500 pallet wrappers a year steer on a vertical kingpin that turns in two 6206 bearings (30 × 62 × 16), and this part holds those bearings in the deck. Heights are from the floor: the bearings' outer faces lie at 226 and 272 mm, and a 14 mm spacer parts their inner rings; the steel deck's top is at 255, it is 25.4 thick, and it has a 76 mm hole with four tapped M8 holes round it on a 92 mm circle. Steered parts sweep past below 222 and above 275, and when the front wheels skid the pin brings 1 kN upward and a tilting moment of 150 N m, on dusty indoor floors.

Both bearing seats must be in line, so I turn the housing from one piece of hollow bar, in free-cutting steel, and bolt it in. Welding it to the deck would pull the seats out of round, and a worn housing couldn't be changed.

The body is 74 mm across. That passes the deck's hole with 1 mm all round and leaves a 6 mm wall outside the bearings. The tilting moment acts over the 30 mm between their middles, 5 kN on each, which the wall carries into the flange.

A land of 56 mm bore stands between the seats. It is 14 mm long like the spacer, and each outer ring is pressed against it. The seats are 0.02 under 62 for that press.

An 8 mm flange, 108 across, lies on the deck. The four M8 screws in its 9 mm holes take the upward load, 250 N each, and hold it down against the tilting. The body ends 1 mm below the upper bearing's face, clear of what turns above.

The part in build123d (millimetres):

```python
"""Kingpin housing. z = 0 is its lower end, 226 above the floor."""

import math
from build123d import *

def sin(degrees):
    return math.sin(math.radians(degrees))


def cos(degrees):
    return math.cos(math.radians(degrees))


def polar(radius, degrees, centre=(0, 0)):
    return (centre[0] + radius * cos(degrees), centre[1] + radius * sin(degrees))


def bolt_circle(d, count, first=45, centre=(0, 0)):
    return [polar(d / 2, first + 360 * k / count, centre) for k in range(count)]


BEARINGS = {"6204": (20, 47, 14, 28.6), "6206": (30, 62, 16, 40.2), "6001": (12, 28, 8, 17.1), "6901": (12, 24, 6, 15.8)}  # ISO 15: bore, outside, width; the inner ring's outside
SNUG = 0.02
DECK_Z = 255
KING_LOW, KING_TOP, KING_FLANGE, KING_BODY = 226, 272, 8, 74
KING_SCREWS = bolt_circle(92, 4)


def outline(corners, mode=Mode.ADD):
    """A polygon in the open sketch; a corner (u, v, r) is rounded."""
    face = Face(Wire.make_polygon([c[:2] for c in corners]))
    if face.normal_at().Z < 0:
        face = Face(Wire.make_polygon([c[:2] for c in corners[::-1]]))
    for u, v, radius in (c for c in corners if len(c) == 3):
        face = face.fillet_2d(radius, [face.vertices().sort_by_distance((u, v, 0))[0]])
    return add(face, mode=mode)


def stepped(start, outside, inside=(), edge=0.5):
    """The half section of a turned piece in the open sketch. From z = start, each (diameter, z) runs up to that z; outer corners get a lead-in."""
    def trace(steps):
        return [Vector(d / 2, z) for (d, top), low in zip(steps, [start, *(z for _, z in steps)]) for z in (low, top)]

    points, corners = trace(outside) + trace(inside or [(0, outside[-1][1])])[::-1], []
    for a, p, b in zip([points[-1], *points], points, [*points[1:], points[0]]):
        if p.X > 0 and (p - a).cross(b - p).Z > 0 and min((p - a).length, (b - p).length) > 2.2 * edge:
            corners += [p + (a - p).normalized() * edge, p + (b - p).normalized() * edge]
        else:
            corners.append(p)
    return outline([(p.X, p.Y) for p in corners])


_, seat, width, _ = BEARINGS["6206"]
deck, top = DECK_Z - KING_LOW, KING_TOP - KING_LOW
with BuildPart() as part:
    with BuildSketch(Plane.XZ):
        stepped(0, [(KING_BODY, deck), (108, deck + KING_FLANGE), (KING_BODY, top - 1)], [(seat - SNUG, width), (56, top - width), (seat - SNUG, top - 1)])
    revolve(axis=Axis.Z)
    with Locations(*KING_SCREWS):
        Hole(4.5)

result = part.part
```
